This link joins a clamp lever to the tongue on a jar's lid and carries the closing pull: 55 N when shut, 75 N at the peak.

Datum: 1.1 mm above the lever's coil centres, with the clamp shut; the pull is vertical. The lever has two wire coils of 4.2 mm bore. They press down on your part at 8.7 mm either side of centre, 1.0 mm above the datum. The lever's outer faces are 11.7 mm from centre. The tongue offers two parallel 2 mm wires, 7 mm either side of centre, dipped into a saddle whose top is 27.2 mm above the datum. Your part bears down on both.

It must swing freely in the coils, lift forward over the tongue by hand, and find its own centre on the way back. It may not drop out of the lever when slack. Expect damp and 4,000 cycles. 500,000 a year.

Two coils below and two wires above suggest a flat inverted U, in 2 mm hard-drawn galvanised steel wire. From the coil contact to the saddle is 26.2 mm, which puts the top bar's centre 28.2 mm above the datum.

The legs stand 13.2 mm from centre at the bottom, clearing the lever by 0.5 mm a side. Above 9 mm they lean in to 8.9 mm at the top corners. There they pass the tongue's wires with about 0.3 mm, which centres the loop.

The ends turn inward and reach about 4 mm past the coils, so they stay in when slack. They also rise 10 degrees toward the middle, so the pull draws the legs together instead of apart. At the peak each lower corner sees 37.5 N × 4.5 mm / 0.785 mm³ = 215 MPa.

A wire former bends it with one leg open, and that leg is squeezed shut once the loop is on the lever.

The model, in OpenSCAD:

```openscad
// Catch loop.

$fn = 96;

WIRE = 2;
BEND_R = 2.2;  // on the centre line
LEVER_X = 10.7;
COIL_STEP = 2;
LOOP_X = 13.2;
LOOP_TOP_X = 8.9;
LOOP_HEIGHT = 28.2;
KNEE_Z = 9;
KNEE_R = 10;
STUB_END = 3.5;
STUB_RISE = 10;  // the ends rise by so many degrees

seat_x = LEVER_X - COIL_STEP;
slope = tan(STUB_RISE);

function unit(v) = v / norm(v);
function heading(v) = atan2(v.y, v.x);

// Stations [point, heading] along a clockwise bend, in x and z.
function bend(before, corner, after, r) =
    let (
        u = unit(before - corner),
        v = unit(after - corner),
        half = acos(u * v) / 2,
        centre = corner + unit(u + v) * r / sin(half),
        turn = 180 - 2 * half,
        steps = ceil($fn * turn / 360)
    )
    [for (i = [0 : steps])
        let (h = heading(-u) - turn * i / steps)
        [centre + r * [-sin(h), cos(h)], h]];

// The closed loop.
function loop_path() =
    let (
        leg = [
            for (x = [STUB_END, LOOP_X]) [x, (seat_x - x) * slope],
            [LOOP_X, KNEE_Z],
            [LOOP_TOP_X, LOOP_HEIGHT]
        ],
        points = [
            for (p = leg) [-p.x, p.y],
            for (i = [len(leg) - 1 : -1 : 0]) leg[i]
        ],
        radii = [BEND_R, KNEE_R, BEND_R, BEND_R, KNEE_R, BEND_R],
        last = len(points) - 1
    )
    [
        [points[0], heading(points[1] - points[0])],
        for (i = [1 : last - 1])
            each bend(points[i - 1], points[i], points[i + 1], radii[i - 1]),
        [points[last], heading(points[last] - points[last - 1])]
    ];

// Round wire along a list of stations in the XZ plane.
module wire(path, d) {
    n = $fn;
    last = len(path) - 1;

    polyhedron(
        points = [
            for (s = path, i = [0 : n - 1])
                let (a = 360 * i / n, out = d / 2 * cos(a))
                [s[0].x - out * sin(s[1]), d / 2 * sin(a), s[0].y + out * cos(s[1])]
        ],
        faces = [
            [for (i = [n - 1 : -1 : 0]) i],
            for (k = [0 : last - 1], i = [0 : n - 1])
                let (j = (i + 1) % n)
                [k * n + i, k * n + j, (k + 1) * n + j, (k + 1) * n + i],
            [for (i = [0 : n - 1]) last * n + i]
        ]
    );
}

wire(loop_path(), WIRE);
```
